A cover is needed for the encoder on the back of a stepper motor, to keep out wires and chips of 1 mm and more, to IP40, and to take the machine's earthing lead on an M3 screw; 20,000 a year. From the motor's rear face as datum, it centres on a round lip 50.7 mm across and 1.2 mm high, encloses a 48 mm board at 2 to 3.6 mm and a shaft end at 12.85 mm, may reach 29 mm back, and must stay within a 57.15 mm square and leave way from behind for the motor's four mounting screws, 47.14 mm apart in the square's corners. M3 screws hold it in threads 16 mm right and 25.6 mm above the axis, seen from the rear, and every quarter turn on, while a hood sits on its top, 27.9 mm above the axis, on M2 screws 11.3 mm either side at 9.7 mm, and six 0.9 mm cores rise into that hood from a plug at the board.

It is a deep cup with a boss and screw ledges, which die casting in A380 gives in one shot and which conducts to earth through contacts left bare. The cup is 18.5 mm long with a 2 mm floor, so its inside ends 3.65 mm behind the shaft.

The inside is an octagon 51 mm across flats at the rim. Its flats centre on the lip with 0.15 mm of play. Draft of 1° outside brings the rim to 56.8 mm, still within the square.

Screw heads sit on ledges 1 mm deep. The earth screw has its own boss beside the wall, 25 mm from the axis, with a blind hole, so no chips or dust get in there. The cover is painted black, and paint insulates: with the ledges painted too, the lead would have no sure path to the motor. So flanged plugs go into the four screw holes and the earth screw's thread before painting, and leave a bare ring 6 mm across on each ledge and 8 mm across round the earth screw. The 5.6 mm screw heads and the lead's lug then bear on bare metal. The designer of the motor's rear bell is asked to keep its four M3 threads free of paint too, since the path runs on through them. The hood's seat is milled flat, and a rounded notch 12 mm wide, open to the rim, lets the cores through after the plug is in.

CAD program (build123d, mm):

```python
"""Encoder housing."""

from functools import cache
from math import atan2, cos, degrees, hypot, radians, sin, tan
from build123d import *

FRAME, SCALLOP, SCALLOP_R, EAR_R = 56.4, 18.7, 5, 2.2
BELL_L, HOUSING_L = 11.5, 18.5
TIE_X, TIE_Y, TIE_HOLE_D = -16, 25.6, 3.2  # repeats every quarter turn, seen from the shaft end
LEDGE_R, LEDGE_DEPTH = 3.3, 1
HOOD_SCREW = (2, 8)
BODY_DRAFT = 1
CORE_DRAFT = 3
ROOM_R = 1.5
NOTCH_W = 12
NOTCH_L = 9.5
NOTCH_R = 3.2
HOUSING_ROOM, HOUSING_FLOOR = 51, 2
EARTH_X = 25  # the screw on the housing's back, at half height, takes the machine's earthing lead
EARTH_SCREW, EARTH_THREAD_L, EARTH_DRILL_D, EARTH_DRILL_L, EARTH_BOSS_R, EARTH_BOSS_L = (3, 6), 7.5, 2.5, 9.5, 2.8, 11
SHEET_T, STATOR_SHEETS = 0.5, 66
STACK_L = STATOR_SHEETS * SHEET_T
POLES = 8
POLE_ANGLE = 360 / POLES
HOOD_W = 29
HOOD_L = 29.9
HOOD_SCREW_X = 11.3
HOOD_SCREW_YS = (5, 21.1)
HOOD_SEAT, HOOD_SEAT_W = 27.9, HOOD_W + 0.4
LAND_W = 13.4
STACK_END = BELL_L + STACK_L
BODY_END = STACK_END + BELL_L
HOOD_START = BODY_END + HOUSING_L - HOOD_L
BASE = (Align.CENTER, Align.CENTER, Align.MIN)
HANG = (Align.CENTER, Align.CENTER, Align.MAX)


def polar(radius, angle):
    return radius * cos(radians(angle)), radius * sin(radians(angle))


def turned(point, angle):
    return polar(hypot(*point), degrees(atan2(point[1], point[0])) + angle)


def lean(height, angle):
    return height * tan(radians(angle))


def mirrored(points):
    return [(-x, y) for x, y in points]


TIES = [turned((TIE_X, TIE_Y), 90 * k) for k in range(4)]
HOUSING_HOOD_Z = HOOD_START + HOOD_SCREW_YS[1] - BODY_END


def rounded_outline(corners, z=0):
    """A closed sketch at height z through corners (x, y, radius)."""
    with BuildSketch(Plane.XY.offset(z)) as outline:
        Polygon(*[c[:2] for c in corners], align=None)
        for radius in sorted({c[2] for c in corners} - {0}):
            spots = [c[:2] for c in corners if c[2] == radius]
            fillet([v for v in outline.vertices() if any(hypot(v.X - x, v.Y - y) < 1e-4 for x, y in spots)], radius)
    return outline.sketch


def frame_corners(grow=0):
    """The square with scalloped corners, which leave room for the mounting screws."""
    side, step = FRAME / 2 + grow, SCALLOP + grow
    quarter = [(side, step, EAR_R + grow), (step, step, SCALLOP_R - grow), (step, side, EAR_R + grow)]
    return [(*turned(c[:2], 90 * k), c[2]) for k in range(4) for c in quarter]


def octagon_corners(across, radius):
    return [(*polar(across / 2 / cos(radians(POLE_ANGLE / 2)), POLE_ANGLE * (k + 0.5)), radius) for k in range(POLES)]


def hood_seat(length, screw_z, land_from=None):
    """What is cut from the housing's top: the hood's seat and two M2 holes. With land_from a land would stay on the seat; this part has none."""
    with BuildPart() as seat:
        with Locations((0, HOOD_SEAT, -1)):
            Box(HOOD_SEAT_W, 2, length + 2, align=(Align.CENTER, Align.MIN, Align.MIN))
        if land_from:
            with Locations((0, HOOD_SEAT, land_from)):
                Box(LAND_W, 2, length, align=(Align.CENTER, Align.MIN, Align.MIN), mode=Mode.SUBTRACT)
        with BuildSketch(Plane.XZ.offset(-HOOD_SEAT)):
            with Locations((-HOOD_SCREW_X, screw_z), (HOOD_SCREW_X, screw_z)):
                Circle(HOOD_SCREW[0] / 2)
        extrude(amount=5.5)
    return seat.part


@cache
def encoder_housing_casting():
    # The room for the encoder, round the earth screw's boss
    with BuildPart() as room:
        extrude(rounded_outline(octagon_corners(HOUSING_ROOM, ROOM_R)), HOUSING_L - HOUSING_FLOOR, taper=2.5)
        fillet(room.edges().group_by(Axis.Z)[-1], 0.7)
        with Locations((EARTH_X, 0, HOUSING_L)):
            Cone(EARTH_BOSS_R, EARTH_BOSS_R + lean(EARTH_BOSS_L, CORE_DRAFT), EARTH_BOSS_L, align=HANG, mode=Mode.SUBTRACT)
    with BuildPart() as housing:
        extrude(rounded_outline(frame_corners(lean(BELL_L, BODY_DRAFT))), HOUSING_L, taper=BODY_DRAFT)
        add(room.part, mode=Mode.SUBTRACT)
        # Ledges for the screw heads; no paint within 6 across, for the earth path
        with BuildSketch(Plane.XY.offset(HOUSING_L - LEDGE_DEPTH)):
            with PolarLocations(0, 4), Locations((-TIE_X + LEDGE_R, TIE_Y + LEDGE_R)):
                RectangleRounded(4 * LEDGE_R, 4 * LEDGE_R, LEDGE_R)
        extrude(amount=LEDGE_DEPTH, taper=-10, mode=Mode.SUBTRACT)
    return housing.part


with BuildPart() as housing:
    add(encoder_housing_casting())
    with Locations(*mirrored(TIES)):
        Cylinder(TIE_HOLE_D / 2, HOUSING_L, align=BASE, mode=Mode.SUBTRACT)
    add(hood_seat(HOUSING_L, HOUSING_HOOD_Z), mode=Mode.SUBTRACT)
    # Blind M3 for the earth screw; no paint in it, nor on the face within 8 across
    point = lean(EARTH_DRILL_D / 2, 31)
    with Locations((EARTH_X, 0, HOUSING_L)):
        Cylinder(EARTH_SCREW[0] / 2, EARTH_THREAD_L, align=HANG, mode=Mode.SUBTRACT)
        Cylinder(EARTH_DRILL_D / 2, EARTH_DRILL_L - point, align=HANG, mode=Mode.SUBTRACT)
        with Locations((0, 0, -EARTH_DRILL_L)):
            Cone(0, EARTH_DRILL_D / 2, point, align=BASE, mode=Mode.SUBTRACT)
    # Notch for the cores, open to the rim
    with BuildSketch(Plane.XZ.offset(-HOOD_SEAT)):
        RectangleRounded(NOTCH_W, 2 * NOTCH_L, NOTCH_R)
    extrude(amount=4, mode=Mode.SUBTRACT)

result = housing.part
```
